Plug-in modules stand on this piece at the bottom of a rover's open bay. The bay's own bottom is rough, and rain runs into it.

Datum: middle of the bay's bottom, z up.
- The bay is 55 x 108 mm inside.
- The module's seat is at z = 3, and must be flat, with nothing standing above it.
- M2 threads in the bottom at (0, 0) and (±20.5, ±46).
- Drain holes, 4 mm across, at (6, 51.5) and (-6, -51.5). Water must reach them from every side with the piece in place.
- A 0.5 kg module presses down with 194 N when the rover drops.
- 100 a year, replaceable from above.

The seat has to be smooth where the bay is not, so I make it a separate plate and print it flat in PETG, 54.6 x 107.6 x 3 mm. It lies on the bottom, which shares the 194 N with it.

Water is the real problem, since a plate that fills the bay also covers the drains. A 1.5 mm chamfer round the lower edge makes a gutter along all four walls. Both drain holes reach past the plate's lower edge into that gutter.

The five M2 heads sit in counterbores 1.6 mm deep, flush with the seat, with 1.4 mm of plate under them. A 0.4 mm chamfer breaks the upper edge.

The model, in CadQuery:

```python
"""Bay floor. The module's seat, on the tub's rough bottom. Its lower edge is a gutter that leads to the drains.
The origin is in the middle of the seat, 3 mm above the bay's bottom; z is up."""

import cadquery as cq

WALL = 3
PLAY = 0.2  # a side, between printed pieces
LEAD_IN = 0.4
BAY_W = 55
BAY_L = 108
GUTTER = 1.5
FLOOR_SCREWS = [(0, 0), *((x, y) for x in (-20.5, 20.5) for y in (-46, 46))]
M2_CLEAR = 2.4
M2_HEAD_HOLE = 4.4
M2_HEAD_H = 1.6

floor = (
    cq.Workplane("XY", origin=(0, 0, -WALL))
    .box(BAY_W - 2 * PLAY, BAY_L - 2 * PLAY, WALL, centered=(True, True, False))
    .faces(">Z").edges().chamfer(LEAD_IN)
    .faces("<Z").edges().chamfer(GUTTER)
    .faces(">Z").workplane(origin=(0, 0, 0))
    .pushPoints(FLOOR_SCREWS)
    .cboreHole(M2_CLEAR, M2_HEAD_HOLE, M2_HEAD_H)
)

result = floor
```
